An upright on a moving carriage pulls the end of a cable chain that lies high beside an overhead beam. Measure from its lower end. A level steel tube, 50 mm wide and 100 mm high, meets its inboard side over the lowest 100 mm, and a 10 mm plate that holds the chain rests on its top at 1,543 mm; both are welded on. Between 850 and 1,110 mm up, a fixed trough passes with its face 40 mm inboard of the upright's axis. In normal running the chain pulls 250 N along the travel, 60 mm above the upright's top, and hangs 150 N about 200 mm inboard. Four 20 mm cables are tied down one side. Production is 48 a year, for indoor welding shops.

Stiffness decides the section, because the post is slender and a trough passes close by. I choose a square tube, 50 × 50 × 4 mm, 1,543 mm long. Its face is as wide as the tube that meets it, and it leaves 15 mm to the trough.

The free length above the joint is 1,443 mm. With its lever of 1,503 mm, the 250 N pull gives 376 N m there, about 40 MPa, and bends the post about 5 mm at its top along the travel, which a chain tolerates. Towards the trough, 150 N hung 200 mm inboard bends it by less than 1 mm.

A solid bar of this stiffness would be much heavier, and an open channel would twist under the offset chain.

S355 hollow section needs only two saw cuts. There are no holes: the cables are held by ties round the tube, whose rounded corners do not cut them.

CAD program (FreeCAD, mm):

```python
"""Tow post."""

import FreeCAD as App
import Part
from FreeCAD import Vector

EDGE_BREAK = 0.25  # on cut edges that a hand meets; those that no chamfer mill passes are dressed by hand before painting
TROUGH_T = 3
TROUGH_Z = 360
CARRIER_H = 100
CARRIER_R = 350
CARRIER_TOP = TROUGH_Z + TROUGH_T + 2 * CARRIER_R + CARRIER_H
SOLE_Z = -370
POST_TUBE = (50, 50, 4)
TOW_ARM_TUBE = (50, 100, 4)
TOW_FOOT = (120, 130, 20)
TOW_HEAD_T = 10
POST_Z0, POST_Z1 = SOLE_Z - TOW_FOOT[2] - TOW_ARM_TUBE[1], CARRIER_TOP - CARRIER_H - TOW_HEAD_T


def rounded_bar(width, height, radius, length):
    """Makes an upright bar with rounded corners, centred on the Z axis."""
    bar = Part.makeBox(width, height, length, Vector(-width / 2, -height / 2, 0))
    upright = [e for e in bar.Edges if abs(e.CenterOfMass.z - length / 2) < 1e-6]
    return bar.makeFillet(radius, upright)


def break_edges(part):
    """Breaks the cut edges of the tube."""
    ends = [e for e in part.Edges if abs(e.Vertexes[0].Z - e.Vertexes[-1].Z) < 1e-6]
    return part.makeChamfer(EDGE_BREAK, ends)


size = POST_TUBE
length = POST_Z1 - POST_Z0

width, height, wall = size
tube = rounded_bar(width, height, 2 * wall, length)
tube = tube.cut(rounded_bar(width - 2 * wall, height - 2 * wall, wall, length))
tube = break_edges(tube)

result = tube
Part.show(result)
```
